A robot's column turns a little more than one full turn, so its end stop works through a loose block, carried on a steel ring round the axis. At either end of travel a cam on the column pushes one flank of the block, and the other flank meets a crash buffer that folds at 110 kN. At that moment the faces of cam and buffer are parallel and 50 mm apart. Take radii from the axis and heights from the ring's top. The buffer is 60 mm across, centred at radius 288 and height 33. The cam reaches out to radius 250, from 19 to 31 mm high. The column's underside is 59 mm up, and a gear case reaches radius 220. The ring's lobe ends at radius 347, where it is 74 mm wide. We build 400 robots a year.

A plain block does the job, so it is sawn from S355 bar, tumbled, welded to the ring and painted. S355 welds readily to the lobe.

- Width 50 mm, so that both flanks lie flat on cam and buffer.
- It runs from radius 228 to 335. That clears the gear case by 8 mm, gives the cam 22 mm to push on, covers the buffer's full width, and leaves 12 mm of lobe for the weld.
- Height 55 mm stays 4 mm under the column. The buffer's top edge stands 8 mm higher than the block, which I accept.

Cam and buffer push at different radii, about 239 and 288 mm. The block bends with 110 kN × 49 mm = 5.4 kN m, and 50 × 55 mm turns that into 235 MPa, under the 335 at which S355 yields in this thickness. The cam's small contact, 22 × 13 mm, sees about 475 MPa and may leave a dent, so inspect the block whenever a buffer is renewed.

The part in CadQuery (millimetres):

```python
"""Stop dog. x is the radius from the axis; z = 0 is at half its height, 27.5 above the ring's top."""

import cadquery as cq

DOG_R = (228, 335)
DOG_W = 50
DOG_H = 55

result = cq.Workplane("XY", origin=(sum(DOG_R) / 2, 0, 0)).box(DOG_R[1] - DOG_R[0], DOG_W, DOG_H)
```
